Jewellery and small accessories lie in the two outer top drawers of a dresser, and the plywood floor there needs a soft, dark cover that stops them sliding and rattling. The floor measures 470 mm between the sides and 396 mm from front to back, with square corners; the load is up to 5 kg of small things, the cover must lie flat through dry and damp seasons, and 800 are needed a year.

Dark felt, 1 mm thick, is soft enough for jewellery and takes almost nothing from the drawer's height. It is glued to the floor, so it needs no stiffness of its own and cannot ruck up when the drawer moves.

The piece is a plain rectangle of 469 × 395 mm. That leaves 0.5 mm on every side, so it drops in without curling up against the walls, and the gap does not show.

With 800 identical pieces a year, a steel-rule die pays for itself. It cuts the outline in one stroke and keeps the edges straight.

The part in CadQuery (millimetres):

```python
"""Lining."""

import cadquery as cq

DEPTH = 508
GAP = 2  # round fronts and doors
PANEL_T = 18  # maple-veneered plywood
CASE_X = 890  # outside of the ends
FACE_Y, FACE_T = -202, 32  # front of posts, rails and stiles
POST_W = 65
CENTRE_BAY = 586
OUTER_BAY = CASE_X - POST_W - CENTRE_BAY / 2 - PANEL_T
FRONT_Y = FACE_Y + FACE_T  # back of shut fronts and doors
BACK_T = 4
BACK_Y = DEPTH / 2 - BACK_T
FRAME_D = BACK_Y - FRONT_Y
SIDE_T = 12
SIDE_INSET = 8
SIDE_TAIL = 10
BOX_L = FRAME_D - SIDE_TAIL - GAP  # to the outside of the drawer's back
FELT_T = 1
SHALLOW_W = OUTER_BAY - 2 * GAP  # the front's width


def side_x(front_width):
    """The middle of a drawer's right side."""
    return front_width / 2 - SIDE_INSET - SIDE_T / 2


width = 2 * side_x(SHALLOW_W) - SIDE_T - 1
depth = BOX_L - SIDE_T - 1
thickness = FELT_T

result = cq.Workplane("XY").box(width, depth, thickness, centered=(True, False, False))
```
